- This link joins the elbow drive of a robot's right arm to its wrist servo.
- Datum: the elbow axis, and the forearm's middle plane square to it.
- Elbow drive: its output face lies 22 mm outward, with a 25 mm pilot, four M4 threads on a 16 mm circle and a 3 mm dowel at radius 8. The pilot is 2 mm high, and at its foot the link has to clamp the inner ring of the output bearing. The upper arm's plate covers 22 to 27 mm outward and leaves a 32 mm hole round the output. Its lower end is round, 29 mm in radius about the elbow axis like the drive behind it, and the link swings past it from straight to 140 degrees forward.
- Wrist servo: 42 mm across and 45 long, with a 28 mm spigot and four M3 threads on 36 mm. Its mounting face looks toward the hand, 115 mm below the elbow. Its axis lies in the middle plane, 12 mm behind the elbow axis.
- A cover encloses the forearm; its inside is 35 mm outward near the elbow and 31 at the servo's mounting face. It needs a fixing, and so do two 4 mm cables.
- Elbow torque peaks at 38 N m, with the hand blocked 300 mm from the axis.
- Indoor use; 30 a year.

The link has to start outside the upper arm's plate and end beside the servo, so it is cranked. It is milled from one block of 7075 in three set-ups, with no joint at the crank.

At the elbow a 5 mm eye runs 1 mm outside the plate. Its 30 mm hub reaches through the hole to the output, with 1 mm of room all round. Four M4 screws are sunk in it. As drawn it doesn't surely clamp the bearing: the recess in its end is 2 mm deep, just the pilot's height, so the floor can meet the output before the rim meets the inner ring. The recess must be 2.2 mm deep, so that only the rim bears.

Below the plate the spar steps 6 mm inward to a web 5 mm thick and 26 mm wide. This passes the servo's body with 1 mm to spare. At 38 N m the web's weakest place, a cable clip's thread 54 mm down, carries about 31 N m. With 466 mm³ of section modulus that is some 67 MPa of bending.

The web flares to 33 mm where it meets the 5 mm shelf for the servo. The shelf has a 28.02 mm bore and four countersunk M3 ways. Threads in web and crank hold the cover and the cable clips.

The part in FreeCAD (millimetres):

```python
"""Forearm spar right."""

import math
import FreeCAD as App
import Part
from FreeCAD import Vector

ELBOW_LEAD = 12  # the elbow's axis stands ahead of both arm links, so that they fold closer
X, Y, Z = Vector(1, 0, 0), Vector(0, 1, 0), Vector(0, 0, 1)


def polar(radius, angle):
    return radius * math.cos(math.radians(angle)), radius * math.sin(math.radians(angle))


def ring_of(diameter, count, start=0.0):
    return [polar(diameter / 2, start + 360 * k / count) for k in range(count)]


def touch(point, radius, side):
    """Where a line from the point touches a circle; side 1 is anticlockwise from the point."""
    u, v = point
    return polar(radius, math.degrees(math.atan2(v, u) + side * math.acos(radius / math.hypot(u, v))))


def lug(radius, thickness, *corners):
    """A round eye whose flanks run out to the corners, which are listed anticlockwise."""
    first, last = touch(corners[0], radius, -1), touch(corners[-1], radius, 1)
    path = [Vector(u, v, 0) for u, v in (first, *corners, last)]
    u, v = corners[0][0] + corners[-1][0], corners[0][1] + corners[-1][1]
    top = Vector(*polar(radius, math.degrees(math.atan2(-v, -u))), 0)
    arc = Part.Arc(path[-1], top, path[0]).toShape()
    face = Part.Face(Part.Wire(Part.makePolygon(path).Edges + [arc]))
    return face.extrude(Z * thickness)


def bore(d, depth, at, way):
    """A flat-bottomed seat with a lead-in."""
    return [Part.makeCone(d / 2 + LEAD_IN, d / 2, LEAD_IN, at, way), Part.makeCylinder(d / 2, depth, at, way)]


def drilled(d, depth, at, way):
    return [Part.makeCylinder(d / 2, depth, at, way), Part.makeCone(d / 2, 0, 0.3 * d, at + way * depth, way)]


LEAD_IN = 0.4
SLIP = 0.02
CLEARANCE = {3: 3.4, 4: 4.5}
CAP_HEAD = 7  # M4
SUNK_HEAD = 6.72  # M3
TAPPED = 3
DOWEL, DOWEL_LENGTH = 3, 8
CLIP_REACH = 7

SLIM_CARRIER = 25  # pilot of the output, and bore of the output bearing
SLIM_HUB = 30  # outside of the link's hub
SLIM_CIRCLE = 16  # output screws
SERVO_SPIGOT = 28  # pilot of the housing
SERVO_CIRCLE = 36  # mounting screws
LIP = 2

THIN_PLATE = 5
SERVO_EYE = 22.5
YOKE_EYE = 17
ELBOW_FACE = 22
LINK_OUT = ELBOW_FACE + THIN_PLATE
WRIST_FACE = -115
FOREARM_HALF = 13
FLARE = 16.5
CRANK = (-50, -36)
FOREARM_CLIP = Vector(ELBOW_FACE, ELBOW_LEAD, CRANK[0] + 6)
WRIST_CLIP = Vector(ELBOW_FACE, ELBOW_LEAD + CLIP_REACH, CRANK[0] - 4)  # on a post, it holds the hand's cable over the servo's bore
FOREARM_COVER_MOUNT = [Vector(ELBOW_FACE, ELBOW_LEAD, z) for z in (-60, -90)]


def make_forearm_spar_left():
    ys, low = (ELBOW_LEAD - FOREARM_HALF, ELBOW_LEAD + FOREARM_HALF), WRIST_FACE - THIN_PLATE

    yoke = lug(YOKE_EYE + 2, THIN_PLATE, (ys[0], CRANK[0]), (ys[1], CRANK[0]))
    yoke.Placement = App.Placement(Vector(LINK_OUT + 1, 0, 0), App.Rotation(Y, Z, X, "ZXY"))

    crank = Part.makeBox(LINK_OUT + 1 - ELBOW_FACE, ys[1] - ys[0], CRANK[1] - CRANK[0],
                         Vector(ELBOW_FACE, ys[0], CRANK[0]))

    half = [(FLARE, low), (FLARE, low + 17), (FOREARM_HALF, low + 34), (FOREARM_HALF, CRANK[0])]
    points = [Vector(ELBOW_FACE, ELBOW_LEAD + u, v) for u, v in half]
    points += [Vector(ELBOW_FACE, ELBOW_LEAD - u, v) for u, v in reversed(half)]
    side = Part.Face(Part.makePolygon(points + points[:1])).extrude(X * THIN_PLATE)
    corners = [e for e in side.Edges
               if e.BoundBox.XLength > 1 and low + 1 < e.CenterOfMass.z < CRANK[0] - 1]
    side = side.makeFillet(20, corners)

    wrist = lug(SERVO_EYE, THIN_PLATE, (ELBOW_FACE, -FLARE), (ELBOW_FACE, FLARE))
    wrist.Placement = App.Placement(Vector(0, ELBOW_LEAD, low), App.Rotation())

    hub = Part.makeCylinder(SLIM_HUB / 2, THIN_PLATE + 1 + LIP, Vector(ELBOW_FACE - LIP, 0, 0), X)

    spar = yoke.multiFuse([crank, side, wrist, hub]).removeSplitter()

    # Pilot recess, screw holes and dowel hole of the hub
    holes = bore(SLIM_CARRIER + SLIP, LIP, Vector(ELBOW_FACE - LIP, 0, 0), X)
    for y, z in ring_of(SLIM_CIRCLE, 4, 45):
        holes.append(Part.makeCylinder(CLEARANCE[4] / 2, THIN_PLATE, Vector(ELBOW_FACE, y, z), X))
        holes.append(Part.makeCylinder(CAP_HEAD / 2 + 0.3, 10, Vector(LINK_OUT, y, z), X))
    holes += drilled(DOWEL + SLIP, DOWEL_LENGTH / 2 + 1, Vector(ELBOW_FACE, -SLIM_CIRCLE / 2, 0), X)

    # Seat and countersunk screws of the wrist's servo
    holes += bore(SERVO_SPIGOT + SLIP, THIN_PLATE, Vector(0, ELBOW_LEAD, low), Z)
    r, head = CLEARANCE[3] / 2, SUNK_HEAD / 2
    for x, y in ring_of(SERVO_CIRCLE, 4, 45):
        at = Vector(x, ELBOW_LEAD + y, low)
        holes.append(Part.makeCone(head, r, head - r, at, Z))
        holes.append(Part.makeCylinder(r, THIN_PLATE, at, Z))

    # Threads for the cover and the cable clips
    for at in FOREARM_COVER_MOUNT:
        holes.append(Part.makeCylinder(TAPPED / 2, THIN_PLATE, at, X))
    holes.append(Part.makeCylinder(TAPPED / 2, 2 * THIN_PLATE + 1, FOREARM_CLIP, X))
    holes.append(Part.makeCylinder(TAPPED / 2, THIN_PLATE, WRIST_CLIP, X))

    for hole in holes:
        spar = spar.cut(hole)
    return spar


piece = make_forearm_spar_left()

result = piece.mirror(Vector(0, 0, 0), X)
Part.show(result)
```
